- Locates the rotor of a flooded thruster motor and passes on its thrust: 39 N ahead, which pushes toward the ball bearing, and 36 N astern, which pulls toward the propeller nut. The torque goes from rotor to propeller directly, not through the shaft.
- Datum: the back of the rotor's plate; forward is toward the propeller nut.
- Rotor: 3.5 mm bore, 4.5 mm long, forward of the datum. It must sit tight and true.
- Propeller nut: M3, its thread reaching from 8.8 to 15.8 mm forward.
- Plain plastic bush: 5 mm bore, 0.4 to 6.4 mm behind.
- Ball bearing: 4 mm bore, 4 mm wide, starting 29.9 mm behind. It takes thrust both ways and is held from the rear by an M2.5 × 6 screw.
- Up to 14,000 rpm, in sea water.
- 4,000 a year.

Thrust has to enter the ball bearing in both directions. Ahead, a shoulder where the shaft steps from 4.97 to 3.99 mm pushes the inner ring. Astern, the screw in the tail pulls it. The tail is 3.8 mm long, 0.2 mm shorter than the ring, so the screw's head clamps the ring and not the shaft's end.

The rotor's seat is 3.52 mm, a 0.02 mm press fit against the front shoulder. That is enough, as no drive torque passes here. The journal has 0.03 mm of clearance in the bush.

I turn it from 316 bar, working each end close to the collet because the part is slender. Journal and both seats are then ground, for a true rotor and a smooth face on the plastic. The front end carries 9 mm of M3 thread. 316 stands open sea water well, but can pit in the tight gaps under the rotor, the inner ring and the nut. So the thruster must be rinsed in fresh water after use, and the shaft looked over for pits whenever the rotor is out. The rotor and the nut stay on the shaft and hide their gaps, so rust at their edges counts as a pit.

CAD program (CadQuery, mm):

```python
"""Shaft."""

import math
import cadquery as cq

SCREW_D = 3
FLOOR_AT = 45.5
PROP_AT = 6.8
HUB_FLOOR = 2
NUT_LENGTH = 11
BEARING_BORE = 4
BEARING_WIDTH = 4
BELL_PLATE = 2.8
PILOT_LENGTH = HUB_FLOOR - 0.3
SHAFT_D, SEAT_D, PRESS = 4.97, 3.5, 0.02
TAIL_D, TAIL_LENGTH = BEARING_BORE - 0.01, BEARING_WIDTH - 0.2  # slides in the inner ring, which the shaft's screw clamps
TAIL_SCREW_D = 2.5
TAIL_TAP_DRILL_D, TAIL_TAP_DEPTH, TAIL_DRILL_DEPTH = 2.05, 7, 8.5
BREAK = 0.3  # lead-in chamfers
BEARING_AT = FLOOR_AT - BEARING_WIDTH
BELL_AT = PROP_AT + HUB_FLOOR
SHOULDER_AT = BELL_AT + BELL_PLATE
TIP_AT = PROP_AT - NUT_LENGTH
SEAT_LENGTH = SHOULDER_AT - BELL_AT + PILOT_LENGTH


def turned(*points):
    """A solid of revolution about Z through (radius, z) corners."""
    return cq.Workplane("XZ").polyline(points).close().revolve(360, (0, 0, 0), (0, 1, 0))


def drilled(d, depth):
    """A blind hole that goes down from z = 0 and ends in a 118 degree point."""
    return turned((0, 1), (d / 2, 1), (d / 2, -depth), (0, -depth - d / 2 / math.tan(math.radians(59))))


def make_shaft():
    """The shoulder that the rotor's plate is pressed against is on z = 0; forward, toward the propeller nut, is -Z."""
    r, seat, thread, tail = SHAFT_D / 2, (SEAT_D + PRESS) / 2, SCREW_D / 2, TAIL_D / 2
    tip, shoulder = TIP_AT - SHOULDER_AT, BEARING_AT - SHOULDER_AT
    end = shoulder + TAIL_LENGTH
    return (
        turned((0, tip), (thread - 0.4, tip), (thread, tip + 0.4), (thread, -SEAT_LENGTH), (seat, 0.6 - SEAT_LENGTH), (seat, 0), (r, 0), (r, shoulder),
               (tail, shoulder), (tail, end - BREAK), (tail - BREAK, end), (0, end))
        .cut(drilled(TAIL_TAP_DRILL_D, TAIL_DRILL_DEPTH).translate((0, 0, end)))
        .cut(cq.Workplane("XY", origin=(0, 0, end)).circle(TAIL_SCREW_D / 2).extrude(-TAIL_TAP_DEPTH))
    )


result = make_shaft()
```
